In each joint of a robot arm a tube runs through the hollow motor shaft. It turns with the output, holds a slip ring at one end and carries the output's encoder magnet at the other. Datum: the face of the output flange on which the tube stops; distances run back toward the motor.
- Flange bore: 10 mm, 6 mm long in small joints and 3 mm in large ones. One part must suit both.
- The motor shaft, bored 11 mm, spins round the tube at up to 960 rpm, from 16 to 43.7 mm.
- The slip ring's body is 12.46 mm across; its inner end lies 1.5 mm ahead of the flange face. Its 4 mm stem runs back through the tube and doesn't turn with it.
- The magnet ring, 9.94 mm in the bore and 1 mm thick, ends at 45 mm.
- The flange is only reached from the slip ring's side.
- Eighteen a year.

The flange is reached from one side only, so the tube has a head at that end and is slim all the way behind it. The head, 15 mm across and 9 mm long, stops on the flange. It is bored 12.5 mm for the slip ring, 7.5 mm deep, which leaves the 1.5 mm floor that the ring's position asks for.

Behind the head the tube measures 9.97 mm for 5 mm, a close fit for retaining compound in the 10 mm bore. From there it tapers to 9.9 mm. That leaves 0.55 mm to the spinning shaft and lets the magnet ring slide on at the far end, 45 mm back. The 8 mm bore clears the stem by 2 mm a side, and the wall is still 0.95 mm.

The tube is turned from 6061-T6 bar against a centre, because so thin a piece would bend away from the tool. Aluminium also leaves the magnet's field alone.

CAD program (FreeCAD, mm):

```python
"""Wire tube."""

import FreeCAD as App
import Part
from FreeCAD import Vector

LEAD_IN = 0.3
BOND = 0.03
OUTPUT_FLOOR = 6
TUBE_D = 10
TUBE_BORE = 8
TUBE_HEAD = 15
ENCODER_FACE = -39
CAPSULE_D = 12.5
CAPSULE_Z = 7.5


def half_section(*points):
    """The sketch of a round piece. A point is (diameter, z), or (diameter, z, chamfer)."""
    flat, outline = [Vector(p[0] / 2, 0, p[1]) for p in points], []
    for k, p in enumerate(points):
        near = (flat[k - 1], flat[(k + 1) % len(flat)])
        outline += [flat[k] + (q - flat[k]).normalize() * p[2] for q in near] if len(p) > 2 else [flat[k]]
    return Part.Face(Part.makePolygon(outline + [outline[0]]))


def make_wire_tube():
    """Its head holds the slip ring. The flange face on which it stops is z = 6, and the motor lies toward -z."""
    top = CAPSULE_Z + 7.5
    profile = half_section((TUBE_BORE, ENCODER_FACE, 0.2), (TUBE_D - 0.1, ENCODER_FACE, 0.2), (TUBE_D - 0.1, 0), (TUBE_D - BOND, 1), (TUBE_D - BOND, OUTPUT_FLOOR),
                           (TUBE_HEAD, OUTPUT_FLOOR), (TUBE_HEAD, top, LEAD_IN), (CAPSULE_D, top, LEAD_IN), (CAPSULE_D, CAPSULE_Z), (TUBE_BORE, CAPSULE_Z))
    return profile.revolve(Vector(0, 0, 0), Vector(0, 0, 1), 360)


result = make_wire_tube()
Part.show(result)
```
